Between a climbing hook and its wrist sits a part that turns, locks and comes out, 150 a year. From the hook's flange as z = 0, it takes a 1/2-20 UNF stud, 15 mm long and tightened to 25 N m, and carries a 21 mm bore rubber ring of 2.5 mm cord; it runs in a 22 mm bore from -9.2 to a floor at -32.5, where a 15 mm spring pushes it up, and engages a bronze ring's twelve notches, 3 mm wide and 22.1 mm across inside, with 30 degree tops between -3.3 and -2.3, through a 25.6 mm cap opening. A 2 mm latch with its underside at -9.1 reaches to 8.7 mm from the axis, its upper edge there bevelled 1.2 mm at 45 degrees; moved back 1.2 mm it should let the part rise 4.7 mm and turn, moved back 2.3 mm let it out, and the part must push it aside on the way in. The load is 1 kN and 50 N m, among chalk and sweat.

Everything here is round except the lugs, so it is turned from stainless 420, hardened to 34 HRC, and ground on its journal.

The journal is 21.92 mm across and 14 mm long, to spread the 50 N m. Above it a 19.8 mm land, 4.7 mm long, and a 16.4 mm groove, 2.3 mm wide, give the latch its two stages: it reaches 1.2 mm over the land and 2.26 mm over the journal. The groove is the thinnest place round the thread: 50 N m / 277 mm³ = 180 MPa, with 0.5 mm radii in its corners.

Six lugs, 2.8 mm wide and 24.6 mm across, fit the twelve notches at every 30 degrees. Their 30 degree points find the notch under a push. They also give a hold for tightening the stud.

At the tail, a 20 degree cone finds the bore. Its end, 18.7 mm across, meets the latch's bevel and starts the latch back; the cone pushes it the rest of the way. A 16.5 mm bore there takes the spring, which bears on the shoulder at the end of the thread.

The part in CadQuery (millimetres):

```python
"""Wrist insert."""

import cadquery as cq
from math import radians, tan

BREAK = 0.3  # lead-in of bores and spigots
STUD_D = 12.7
CAP_H = 8
BODY_T = 3.6
BODY_BORE = 22
TRACK_DEPTH = 2.2
CROWN_H = 4.7
LUGS, LUG_W, LUG_D, LUG_ROOT_AF, LUG_ROOT_R = 6, 2.8, 24.6, 19, 1.05
GABLE = 30  # slope of the points, well over the 11 degrees at which steel would stick on bronze
LUG_RISE = LUG_W / 2 * tan(radians(GABLE))
LATCH_T = 2
LATCH_Z = BODY_T - (TRACK_DEPTH + LATCH_T) / 2
CUSHION_BORE = 21
FLANGE_GAP, CUSHION_GAP, SEAT_LIP = 2.6, 2.2, 1.2
CATCH_GROOVE_D, CATCH_GROOVE_W, CATCH_GROOVE_R = 16.4, 2.3, 0.5  # 180 MPa under 50 N m, without the stud's help
LAND_D, LIFT = 19.8, CROWN_H  # the latch bites 1.2 over the land, and rides on it while the hook is free to turn
INSERT_D, BEARING_L = BODY_BORE - 0.08, 14
TAIL_L = 4.4
TAIL_ANGLE = 20
INSERT_TAP_DEPTH, TAIL_BORE = 16.5, 16.5
INSERT_TOP = CAP_H + FLANGE_GAP
LAND_TOP = LATCH_Z - INSERT_TOP
LUG_BOTTOM, BEARING_TOP = LAND_TOP + CATCH_GROOVE_W, LAND_TOP - LIFT
INSERT_L = BEARING_L + TAIL_L - BEARING_TOP
TAIL_D = INSERT_D - 2 * TAIL_L * tan(radians(TAIL_ANGLE))


def nearest(x, y):
    return cq.NearestToPointSelector((x, y, 0))


def mirrored(half):
    return [*half, *[(x, -y) for x, y in reversed(half)]]


def lug_outline():
    """A lug from the side, x along the insert's axis, with the lip of the flange's seat."""
    half, lip = LUG_W / 2, -SEAT_LIP
    tip = (LUG_BOTTOM, 0)
    sides = mirrored([(LUG_BOTTOM + LUG_RISE, -half), (lip, -half), (lip, -LUG_D / 2), (0, -LUG_D / 2)])
    return (
        cq.Sketch()
        .polygon([tip, *sides, tip])
        .vertices(nearest(lip, half) + nearest(lip, -half))
        .fillet(LUG_ROOT_R)
        .reset()
    )


r, tail, neck, lug = INSERT_D / 2, TAIL_D / 2, CUSHION_BORE / 2, LUG_D / 2
roots = (CATCH_GROOVE_D / 2, LUG_BOTTOM), (CATCH_GROOVE_D / 2, LAND_TOP)
section = (
    cq.Sketch()
    .polygon([
        (0, 0), (0, -INSERT_L), (tail, -INSERT_L), (r, TAIL_L - INSERT_L), (r, BEARING_TOP), (LAND_D / 2, BEARING_TOP), (LAND_D / 2, LAND_TOP),
        roots[1], roots[0], (lug, LUG_BOTTOM), (lug, -CUSHION_GAP), (neck, -CUSHION_GAP), (neck, 0), (0, 0),
    ])
    .vertices(nearest(*roots[0]) + nearest(*roots[1]))
    .fillet(CATCH_GROOVE_R)
    .reset()
    .vertices(nearest(tail, -INSERT_L) + nearest(lug, -CUSHION_GAP) + nearest(neck, 0))
    .chamfer(BREAK)
    .reset()
)
result = cq.Workplane("XZ").placeSketch(section).revolve(360, (0, 0, 0), (0, 1, 0))

side = cq.Plane(origin=(LUG_ROOT_AF / 2, 0, 0), xDir=(0, 0, 1), normal=(1, 0, 0))
gap_l = CATCH_GROOVE_R - LUG_BOTTOM
gaps = (
    cq.Workplane(side)
    .center(-gap_l / 2, 0)
    .rect(gap_l, LUG_ROOT_AF)
    .extrude(lug)
    .cut(cq.Workplane(side).placeSketch(lug_outline()).extrude(lug))
)
for k in range(LUGS):
    result = result.cut(gaps.rotate((0, 0, 0), (0, 0, 1), k * 360 / LUGS))

result = (
    result.faces(">Z")
    .workplane(origin=(0, 0, 0))
    .cskHole(STUD_D, STUD_D + 2 * BREAK, 90)
)
result = (
    result.faces("<Z")
    .workplane(origin=(0, 0, 0))
    .cskHole(TAIL_BORE, TAIL_BORE + 2 * BREAK, 90, depth=INSERT_L - INSERT_TAP_DEPTH)
)
```
